Three equal fingers close round the palm of a toy robot's left hand. Origin on the finger's back, 8.5 mm outward from its pivot; x along the finger.

- Pivot: a 2 mm steel pin across a slot 5 mm wide in the palm.
- Drive: a round rim 3 mm thick, its centre 10.25 mm from the pivot, square to the finger on the gripping side when closed. It swings the finger open by 35° and closes it with at least 23 N mm.
- When closed, the finger leans 22° toward the hand's axis.
- The wrist's front face lies 7.1 mm behind the pivot, measured along that axis. A finger bent back with 10 N at its tip must stop there, soon after 35°.
- A white insert, 34 mm long, is cemented over its back from x = 8 to x = 42, 8.5 mm outward from the pivot.
- Reach up to 60 mm from the pivot, width up to 16 mm.
- 150,000 a year.

With an insert covering the back, the finger can be an open trough, which moulds simply. I use blue ABS with 1.5 mm walls. The last part of the tip is solid, and an oval pocket on the gripping side keeps it from sinking.

The finger reaches 55.5 mm from the pivot and is 14 mm wide, but its root narrows to 4.4 mm to swing in the 5 mm slot. A slide forms the 2.2 mm pin hole.

From the root a fork reaches toward the hand's axis, with a 3.2 mm slot for the rim. At the tip, 23 N mm becomes about 0.4 N of grip.

Behind the pivot the root ends in a heel. It meets the wrist's face about 38° from closed, 3° beyond the working stroke. With 10 N at the tip the heel presses with 10·55/5.3 = 104 N. The root is about 10 mm high there, so its bending stress is only 550·6/(4.4·10²) = 7.5 MPa.

The model, in build123d:

```python
"""Finger. Its back is z = 0, and its pin lies under the origin. Forced open, it stops with its heel on the wrist ring."""

import math
from bisect import bisect
from functools import cache
from itertools import accumulate
from build123d import *

DRAFT = 1.0
RIB_DRAFT = 0.6
REACH = 70  # deeper than any shell
FIT, RUN = 0.1, 0.2  # play in a running seat: a side, and across
GEAR_PIN = 2
BEAD_D = 3
FORK_ANGLE = 22
FORK_LONG = 12
FORK_PRONG = 1.7
JAW_WALL = 1.5
FINGER_BACK = 8.5
FINGER_ROOT_HALF = 2.2
FINGER_HEEL = (-5.4, 7)
FINGER_ROWS = ((8, -6.5, 6.5, (3.6, 10), 2.6), (20, -7, 7, (3.4, 9.8), 2.6), (37, -6, 6, (2.4, 7.8), 2.4), (48, -4.2, 4.2, (2, 6.8), 2.2), (55.5, -2, 2, (2, 6), 2))


def outline(*strokes):
    """A face from corners and lists of points: three points give an arc, more a spline, and straight lines close the gaps."""
    strokes = [s if isinstance(s, list) else [s] for s in strokes]
    edges = []
    for stroke, after in zip(strokes, strokes[1:] + strokes[:1]):
        if len(stroke) > 3:
            edges.append(Edge.make_spline([Vector(p) for p in stroke]))
        elif len(stroke) > 1:
            edges.append(Edge.make_three_point_arc(*stroke) if len(stroke) == 3 else Edge.make_line(*stroke))
        if math.dist(stroke[-1], after[0]) > 1e-6:
            edges.append(Edge.make_line(stroke[-1], after[0]))
    face = Face(Wire(edges))
    return face if face.normal_at().Z > 0 else -face


def beside(points, gap, closed=False):
    """The points moved by gap to the left of their line."""
    moved, count = [], len(points)
    for k, p in enumerate(points):
        legs = [(points[k - 1], p)] * (closed or k > 0) + [(p, points[(k + 1) % count])] * (closed or k < count - 1)
        normals = [Vector(a[1] - b[1], b[0] - a[0]).normalized() for a, b in legs]
        mean = (normals[0] + normals[-1]).normalized()
        step = mean * (gap / mean.dot(normals[0]))
        moved.append((p[0] + step.X, p[1] + step.Y))
    return moved


def polygon(points, inset=0):
    """Corners run anticlockwise."""
    return outline(*beside(points, inset, closed=True))


def oval(x, y, wide, high):
    if wide < high:
        return Face(Wire([Edge.make_ellipse(high / 2, wide / 2, Plane((x, y, 0), x_dir=(0, 1, 0)))]))
    return Face(Wire([Edge.make_ellipse(wide / 2, high / 2, Plane((x, y, 0)))]))


def prism(face, z0, z1, draft=0):
    """The face extruded from z0 to z1; with draft it narrows toward z1."""
    face = face.moved(Pos(0, 0, z0))
    if not draft:
        return Solid.extrude(face, (0, 0, z1 - z0))
    return Solid.extrude_taper(face if z1 > z0 else -face, (0, 0, z1 - z0), draft)


def wedge(points, z0, z1, draft=DRAFT, inset=0):
    """A polygon that stands at z0 and narrows toward z1, or widens if the draft is negative."""
    lean = abs(z1 - z0) * math.tan(math.radians(draft))
    return Solid.make_loft([polygon(points, inset + gap).outer_wire().moved(Pos(0, 0, z)) for z, gap in ((z0, 0), (z1, lean))], ruled=True)


def tapered(face, z0, z1, draft=RIB_DRAFT):
    """The same for an outline with curves."""
    edges, lean = face.outer_wire().order_edges(), abs(z1 - z0) * math.tan(math.radians(draft))
    counts = [1 if edge.geom_type == GeomType.LINE else 8 if len(edges) > 1 else 16 for edge in edges]
    ring = [tuple(edge @ (k / count))[:2] for edge, count in zip(edges, counts) for k in range(count)]
    left = math.copysign(1, sum(a[0] * b[1] - a[1] * b[0] for a, b in zip(ring, ring[1:] + ring[:1])))
    wires = []
    for z, gap in ((z0, 0), (z1, left * lean)):
        points = [Vector(x, y, z) for x, y in beside(ring, gap, closed=True)]
        runs = [(points * 2)[end - count:end + 1] for count, end in zip(counts, accumulate(counts))]
        wires.append(Wire([Edge.make_spline(points, periodic=True, parameters=list(range(17)))] if len(edges) == 1 else
                          [Edge.make_line(*run) if len(run) == 2 else Edge.make_spline(run, parameters=list(range(9))) for run in runs]))
    return Solid.make_loft(wires, ruled=True)


def corners(x0, y0, x1, y1):
    (x0, x1), (y0, y1) = sorted((x0, x1)), sorted((y0, y1))
    return [(x0, y0), (x1, y0), (x1, y1), (x0, y1)]


def peg(x, y, d, z0, z1, draft=0):
    """A round post or hole of diameter d at z0; with draft it widens toward z1."""
    plane, high = Plane((x, y, z0), z_dir=(0, 0, z1 - z0)), abs(z1 - z0)
    if not draft:
        return Solid.make_cylinder(d / 2, high, plane)
    return Solid.make_cone(d / 2, d / 2 + high * math.tan(math.radians(draft)), high, plane)


def fused(first, *others):
    return first.fuse(*others) if others else first


def common(a, b):
    found = a.intersect(b)
    return Compound(list(found)) if isinstance(found, list) else found


def trimmed(solid, points, side, inset=0):
    """What lies within a polygon whose faces have draft from the parting plane."""
    return common(solid, wedge(points, 0, side * REACH, inset=inset))


def arch(x0, y0, x1, y1, depth, n, slope, tilt, side):
    half, along = math.hypot(x1 - x0, y1 - y0) / 2, Vector(x1 - x0, y1 - y0).normalized()
    middle, up = Vector((x0 + x1) / 2, (y0 + y1) / 2), Vector(along.Y * tilt, -along.X * tilt, side)
    lean, fine = min(slope * depth, 0.6 * half), []
    for k in range(241):
        turn = k * math.pi / 240
        rise = math.sin(turn) ** (2 / n) if 0 < k < 240 else 0
        fine.append((-(half - lean * rise) * math.copysign(abs(math.cos(turn)) ** (2 / n), math.cos(turn)), depth * rise))
    run = [0, *accumulate(math.dist(a, b) for a, b in zip(fine, fine[1:]))]
    spots = [(bisect(run, s := run[-1] * k / 12) - 1, s) for k in range(1, 12)]
    points = [fine[0], *([a + (b - a) * (s - run[i]) / (run[i + 1] - run[i]) for a, b in zip(fine[i], fine[i + 1])] for i, s in spots), fine[-1]]
    ways = [(along * lean + up * (way * depth)).normalized() * (run[-1] / 12) for way in (1, -1)]
    curve = Edge.make_spline([middle + along * u + up * v for u, v in points], ways, parameters=list(range(13)), scale=False)
    return Wire([curve, Edge.make_line((x1, y1), (x0, y0))])


def even(rows, step=6):
    """Rows at even steps, on curves that pass through the given ones and never overshoot them."""
    steps = [max(math.dist(a[:2], b[:2]), math.dist(a[2:4], b[2:4]), abs(a[4] - b[4])) for a, b in zip(rows, rows[1:])]
    rates = [[(v - u) / h for u, v in zip(a, b)] for a, b, h in zip(rows, rows[1:], steps)]
    slopes = [rates[0], *([2 * p * q / (p + q) if p * q > 0 else 0 for p, q in zip(a, b)] for a, b in zip(rates, rates[1:])), rates[-1]]
    out, count = [], max(round(sum(steps) / step), 8)
    for i in range(count + 1):
        s, k = i * sum(steps) / count, 0
        while k < len(steps) - 1 and s > steps[k]:
            s, k = s - steps[k], k + 1
        t, h = s / steps[k], steps[k]
        out.append([(1 + 2 * t) * (1 - t) ** 2 * a + t * (1 - t) ** 2 * h * p + t * t * (3 - 2 * t) * b + t * t * (t - 1) * h * q
                    for a, b, p, q in zip(rows[k], rows[k + 1], slopes[k], slopes[k + 1])])
    return out


@cache
def lofted(rows, side, inset=0, shut=(True, True)):
    """The half of a skin on that side, moved inward by inset. The first point of a row lies to the right as the rows advance.
    A shut end moves with the inset; past an open one the room runs out."""
    rows = even([[v[side < 0] if isinstance(v, tuple) else v for v in row] for row in rows])
    laid = []
    for k, row in enumerate(rows):
        before, after = rows[max(k - 1, 0)], rows[min(k + 1, len(rows) - 1)]
        ahead = Vector(row[3] - row[1], row[0] - row[2]).normalized()
        a, b = (Vector(after[i] - before[i], after[i + 1] - before[i + 1]) for i in (0, 2))
        in_a, in_b = Vector(-a.Y, a.X).normalized(), Vector(b.Y, -b.X).normalized()
        rise, shift = (after[4] - before[4]) / ((a + b).dot(ahead) / 2), (in_a + in_b).dot(ahead) / 2
        steep = min(1 / min(a.normalized().dot(ahead), b.normalized().dot(ahead)), 4)
        laid.append([row[0] + inset * in_a.X, row[1] + inset * in_a.Y, row[2] + inset * in_b.X, row[3] + inset * in_b.Y,
                     row[4] - inset * (math.hypot(1, rise) - rise * shift), row[5], steep, shift, ahead])
    for end, way, closed in ((0, 1, shut[0]), (-1, -1, shut[1])):
        last, inner = laid[end], laid[end + way]
        pitch = abs(Vector(inner[0] + inner[2] - last[0] - last[2], inner[1] + inner[3] - last[1] - last[3]).dot(last[8])) / 2
        part = min(inset * (1 - way * last[7]) / pitch, 0.6) if closed else -0.5 * inset / pitch
        last[:5] = [p + (q - p) * part for p, q in zip(last[:5], inner[:5])]
    lean = math.tan(math.radians(DRAFT))
    return Solid.make_loft([arch(*row[:6], 1.5 * lean * row[6], lean * (1 - 2 * k / (len(laid) - 1)), side) for k, row in enumerate(laid)])


def upright(x, y0, y1, depth, n):
    """A row of a skin that runs along X."""
    return x, y0, x, y1, depth, n


def fork(reach, flared=False):
    """Two prongs along +X that take the drive's round rim. Flared, the front one lets the rim in from the side; the finger's is not flared."""
    gap, outer, bead = BEAD_D / 2 + FIT, BEAD_D / 2 + FIT + FORK_PRONG, 9.9
    tip = [(bead, gap), (FORK_LONG, gap + (FORK_LONG - bead) * math.tan(math.radians(FORK_ANGLE)))] if flared else [(FORK_LONG - 0.5, gap), (FORK_LONG, gap + 0.5)]
    return outline((reach, -outer), (FORK_LONG - 0.5, -outer + 0.2), (FORK_LONG, -gap - 0.5), (FORK_LONG - 0.5, -gap), (7.2, -gap), (7.2, gap), *tip, (FORK_LONG - 0.5, outer - 0.2), (reach, outer))


FINGER = tuple(upright(*row) for row in FINGER_ROWS)


def finger_skin(side, inset):
    return lofted(FINGER, side, inset)


def finger_nail():
    """What is cut from the back of the finger's tip."""
    return Solid.extrude(Plane.XZ.offset(-10) * outline([(42, 0), (50, -1.3), (58, -5)], (58, 3), (42, 3)), (0, -20, 0))


FINGER_ROOT_TOP = FINGER_HEEL[1] - FINGER_BACK

pivot = Pos(0, 0, -FINGER_BACK) * Plane.XZ.location
side_view = outline(FINGER_HEEL, [(-4.5, 0), (-3.2, -3.2), (0, -4.5)], (4, -3.6), (9.5, -0.8), (9.5, FINGER_HEEL[1]))
root = pivot * fused(prism(side_view, -3, 3), Rot(0, 0, -90) * prism(fork(2), -3, 3))
with BuildPart() as finger:
    add([finger_skin(-1, 0), common(root, wedge(corners(-10, -FINGER_ROOT_HALF, 12, FINGER_ROOT_HALF), FINGER_ROOT_TOP, -25, RIB_DRAFT))])
    add([trimmed(finger_skin(-1, JAW_WALL), corners(0, -10, 40.3, 10), -1), finger_nail(), tapered(oval(44.7, 0, 5.6, 2.6), -9, -3.3, DRAFT), pivot * peg(0, 0, GEAR_PIN + RUN, -4, 4)], mode=Mode.SUBTRACT)

result = finger.part
```
